- Seats an upright lift motor on an aircraft's boom and carries the open drum round it.
- Datum: the motor's axis.
- Above: the motor's base, 274 across, with eight M10 threads on a 250 circle, the first 22.5° from the boom's cross axis. Its air inlets are 36 mm holes on a 152 circle and must stay open.
- Below: the flat top of a box beam, 140 wide. It runs along the boom, centred on the axis.
- Round it: a drum of 5052 sheet, 340 outside, 1.52 wall and 128 high, standing on this part.
- A 26 mm motor cable comes up 120 from the axis, along the boom, on either side.
- Loads: 3.8 kN of lift and 540 N m of peak torque.
- Rain falls into the drum.
- 72 a year.

It is a disc, laser-cut from 9.53 mm 6061-T6. The diameter is the drum's 340 mm, so the drum can be welded to the rim.

Eight 11 mm holes match the motor. Four of them lie 48 mm off the boom's centre line, so their screws pass through the beam too and take the load into it. At peak torque each carries 540 / (4 × 0.125) = 1,080 N sideways, which is little for an M10. The other four lie 115 mm out, past the beam's edge, and clamp the base to the disc alone.

The 190 mm bore just clears the air inlets, which reach 94 mm from the axis. Two 30 mm holes let the cable come up from either end of the boom.

Six slots, 80 × 20 mm, lie between the motor's base and the drum. Without them rain would stand in the drum round the motor. They are spaced at 45°, but none lies on the boom's centre line: a slot there would reach 40 mm to each side of it, so the beam's top, 70 mm to each side, would close it, and it would hold a pool up to 9.5 mm deep. The nearest slots begin 75 mm from the centre line, so all six drain past the beam.

The model, in build123d:

```python
"""Motor mount."""

import math
from build123d import *

STOUT = 9.53
CLEAR = {3: 3.4, 5: 5.5, 6: 6.6, 8: 9, 10: 11, 12: 13.5}


def ring_of(circle, count, start=0):
    """Centres of holes on a bolt circle."""
    return [(circle / 2 * math.cos(a), circle / 2 * math.sin(a)) for a in (math.radians(start + 360 * k / count) for k in range(count))]


def disc(x, y, d):
    return Face(Wire.make_circle(d / 2, Plane((x, y, 0))))


def take(*faces):
    """Cuts openings out of the sketch in hand."""
    add(faces, mode=Mode.SUBTRACT)


BASE_BOLTS = ring_of(250, 8, 22.5)
LEAD_R = 120
LEAD_D = 28
LEADS = [(0, LEAD_R), (0, -LEAD_R)]
DRUM_D = 340


def motor_openings(x=0, y=0, turn=0):
    """What a plate that carries a motor leaves open for its bolts and leads."""
    place = Pos(x, y) * Rot(0, 0, turn)
    return [place * face for face in (*(disc(*s, CLEAR[10]) for s in BASE_BOLTS), *(disc(*s, LEAD_D + 2) for s in LEADS))]


with BuildPart() as mount:
    with BuildSketch():
        Circle(DRUM_D / 2)
        Circle(95, mode=Mode.SUBTRACT)
        take(*motor_openings())
        for start in (-45, 135):  # three drains on each side of the beam, which would close any over it
            with PolarLocations(150, 3, start, 135):
                SlotOverall(80, 20, rotation=90, mode=Mode.SUBTRACT)
    extrude(amount=STOUT / 2, both=True)

result = mount.part
```
